Two thin leaf springs carry an arm that senses forces of 0.2 mN. Each leaf end is held on a flat seat by one screw, and this part lies between screw head and leaf.

- Leaf: beryllium copper, 0.1 mm thick and 4 mm wide. Its end has a 1.8 mm hole; the free length must begin 3 mm from the hole's centre, along a straight line.
- Screw: M1.6 x 4, head 3 mm in diameter; at least 2.4 mm must enter the seat's thread.
- The leaf bends with up to 0.3 N mm at the clamp and must not creep or lift there.
- A plate stands 0.5 mm behind the leaf's rear edge. A strong magnet, 10 mm across, is set in it, about 0.5 mm from one of the clamps.
- 20 a year.

Clamped by the screw head alone, the leaf would bend from a round edge of uncertain size. A small flat plate gives it a straight line to bend from.

It is 6 x 4 mm with a 1.8 mm hole in the middle, so its edge lies 3 mm from the screw and its sides are flush with the leaf, clear of the plate behind. At 1.21 mm it is twelve times as thick as the leaf, which makes it some 1,800 times as stiff for the same width and material. The screw still enters its thread by 2.7 mm.

Ordinary steel would be pulled by the magnet and upset the force reading, so I use austenitic 304 sheet. The outline is flat and tiny: it is laser cut, then tumbled to take off the burr that would mark a 0.1 mm leaf.

The part in build123d (millimetres):

```python
"""Leaf clamp."""

from build123d import *

UP = (0, 0, 1)
BACK = (0, 1, 0)
RIGHT = (1, 0, 0)
CUT = Mode.SUBTRACT
THREAD = {1.6: (0.35, 1.25, 1.8, 3.4, 3, 1.5), 2: (0.4, 1.6, 2.4, 4.3, 3.8, 1.5), 2.2: (0.8, 1.7, 2.6, 4.8, 4.2, 0), 2.5: (0.45, 2.05, 2.9, 5, 4.5, 2),
          3: (0.5, 2.5, 3.4, 6, 5.5, 2.5), 4: (0.7, 3.3, 4.5, 7.5, 7, 3), 5: (0.8, 4.2, 5.5, 9, 8.5, 4), 6: (1, 5, 6.6, 11, 10, 5), 8: (1.25, 6.8, 9, 15, 13, 6)}
LEAF = (22, 4, 0.1)
LEAF_END = 6
LEAF_CLAMP_T = 1.21


def way(at, v=UP):
    return tuple((at * Pos(*v)).position - at.position)


def mid(size, centre=0):
    return centre - size / 2, centre + size / 2


def sketch_plane(along, level):
    """Outlines are drawn in (x, y) along z, in (x, z) along y, and in (y, z) along x."""
    plane, axis = {"z": (Plane.XY, UP), "y": (Plane.XZ, BACK), "x": (Plane.YZ, RIGHT)}[along]
    return Plane(Vector(axis) * level, x_dir=plane.x_dir, z_dir=plane.z_dir), axis


def prism(outline, span, along="z", mode=Mode.ADD, at=Location()):
    """Extrudes an outline of corners (u, v) or (u, v, radius) over span."""
    plane, axis = sketch_plane(along, min(span))
    with BuildSketch(plane) as sketch:
        Polygon(*[c[:2] for c in outline], align=None)
        for u, v, r in (c for c in outline if len(c) > 2 and c[2]):
            fillet(sketch.vertices().sort_by_distance((u, v, 0))[0], r)
    extrude(sketch.sketch.moved(at), amount=abs(span[1] - span[0]), dir=Vector(way(at, axis)), mode=mode)


def block(x, y, z, r=0, along="z", mode=Mode.ADD, at=Location()):
    """A block between the given limits, with corners of radius r as seen along one axis."""
    u, v, span = {"z": (x, y, z), "y": (x, z, y), "x": (y, z, x)}[along]
    prism([(u[0], v[0], r), (u[1], v[0], r), (u[1], v[1], r), (u[0], v[1], r)], span, along, mode, at)


def rod(d, span, centre=(0, 0), along="z", mode=Mode.ADD, at=Location(), sides=0):
    """A cylinder, or with sides a polygon d across its flats."""
    plane, axis = sketch_plane(along, min(span))
    with BuildSketch(plane) as sketch:
        with Locations(centre):
            RegularPolygon(d / 2, sides, major_radius=False) if sides else Circle(d / 2)
    extrude(sketch.sketch.moved(at), amount=abs(span[1] - span[0]), dir=Vector(way(at, axis)), mode=mode)


with BuildPart() as part:
    block(mid(LEAF_END), mid(LEAF[1]), (0, LEAF_CLAMP_T))
    rod(THREAD[1.6][2], (0, LEAF_CLAMP_T), mode=CUT)

result = part.part
```
